A palletizing robot stands on four legs, each ending in a foot that is anchored to a concrete floor. Design the foot.

Positions are from the leg's axis, positive outward in both directions.
- The leg is a 38.1 mm square steel tube with 2.5 mm walls.
- Two upright steel ribs, 9.5 mm thick, run out along the leg's centrelines and end 103 mm from its axis.
- One M16 floor anchor stands at (87, 87).
- The anchor may have to hold down 2 kN when the robot brakes.
- Floors are uneven: the stand must be levelled before its anchors are tightened.
- Nothing may reach more than 160 mm outward.
- Indoor use; 1,200 feet a year.

The foot has to join leg, ribs and anchor, and let the stand be levelled. A flat plate does all of this, laser-cut from S235 so that it welds to the tube.

I make it 140 mm square. Its outer edges lie 111 mm from the leg's axis, which leaves 8 mm beyond the rib tips for a weld. The anchor hole is 18 mm, a loose fit for M16.

For levelling I tap an M12 hole through the plate at (45, 45), between leg and anchor, where a key can reach the screw. The plate is 15.88 mm thick, so that thread is 1.3 diameters long.

The free corner bends about a line between the rib tips, 47 mm from the anchor. 2 kN × 47 mm on a section 162 mm wide gives 14 MPa, so the plate bears the robot's pull with ease. The corners are rounded to 12 mm.

Tightening the anchor loads the plate far more. Once levelled, the plate stands on its screw with a gap under the anchor. At a torque of, say, 100 N m an M16 anchor pulls with about 31 kN, which would bend the corner at 214 MPa, close to the 235 MPa where S235 yields, and tip the foot out of level. So slotted steel shims must fill the gap round each anchor before it is tightened.

The model, in build123d:

```python
"""Foot plate. The origin is the middle of its underside, 41 mm outward of the leg's axis in both directions; X and Y point outward, Z up."""

import math
from collections import namedtuple
from build123d import *

PLATE_T = 15.88
FOOT = 140
FOOT_R = 12
ANCHOR_D, ANCHOR_OFF, JACK_D, JACK_OFF = 18, 46, 12, 4  # M16 anchor; levelling hole
PITCH = {3: 0.5, 4: 0.7, 5: 0.8, 6: 1, 8: 1.25, 10: 1.5, 12: 1.75}  # ISO 261, coarse
POINT = 140
Holes = namedtuple("Holes", "name plane points d depth kind through seat cone pitch point", defaults=("drill", False, None, 0, 0, POINT))


def tan(angle):
    return math.tan(math.radians(angle))


def above(z):
    return Plane.XY.offset(z)


def tap_drill(holes):
    """Pitch, core size and drilled depth of a tapped hole."""
    pitch = holes.pitch or PITCH[holes.d]
    return pitch, round(holes.d - pitch + 0.01, 1), holes.depth + 2.5 * pitch


def turned(*points):
    """A solid of revolution about Z through (radius, z); a third number rounds that corner."""
    with BuildPart() as part:
        revolve(Plane.XZ * outline(*points), Axis.Z)
    return part.part


def outline(*points):
    """A polygon through (x, y); a third number rounds that corner."""
    if sum(a[0] * b[1] - a[1] * b[0] for a, b in zip(points, points[1:] + points[:1])) < 0:
        points = points[::-1]
    with BuildSketch() as sketch:
        Polygon(*[p[:2] for p in points], align=None)
        for p in points:
            if len(p) > 2:
                fillet(sketch.vertices().sort_by_distance((*p[:2], 0))[0], p[2])
    return sketch.sketch


def cut(*shapes):
    add(list(shapes), mode=Mode.SUBTRACT)


def drill(*groups):
    """Drills, taps or reams each group of holes into the part being built."""
    for h in groups:
        r, top = h.d / 2, 4
        if h.through:
            wall = [(r, -h.depth - 1.5), (0, -h.depth - 1.5)]
        elif h.kind == "tap":
            _, core, deep = tap_drill(h)
            wall = [(r, -h.depth), (core / 2, -h.depth), (core / 2, -deep), (0, -deep - core / 2 / tan(h.point / 2))]
        elif h.kind == "ream" and h.point == POINT:
            wall = [(r, -h.depth), (r - 0.1, -h.depth), (r - 0.1, -h.depth - 1), (0, -h.depth - 1 - (r - 0.1) / tan(h.point / 2))]
        else:
            wall = [(r, -h.depth), (0, -h.depth - r / tan(h.point / 2))]
        if h.seat:
            mouth = [(h.seat[0] / 2, top), (h.seat[0] / 2, -h.seat[1]), (r, -h.seat[1])]
        elif h.cone:
            mouth = [(h.cone / 2, top), (h.cone / 2, 0), (r, r - h.cone / 2)]
        else:
            mouth = [(r, top)]
        tool = turned((0, top), *mouth, *wall)
        cut(*[h.plane.location * Pos(x, y) * tool for x, y in h.points])


FOOT_HOLES = Holes("levelling screw", above(PLATE_T), [(JACK_OFF, JACK_OFF)], JACK_D, PLATE_T, "tap", True)

with BuildPart() as plate:
    with BuildSketch():
        RectangleRounded(FOOT, FOOT, FOOT_R)
        with Locations((ANCHOR_OFF, ANCHOR_OFF)):
            Circle(ANCHOR_D / 2, mode=Mode.SUBTRACT)
    extrude(amount=PLATE_T)
    drill(FOOT_HOLES)

result = plate.part
```
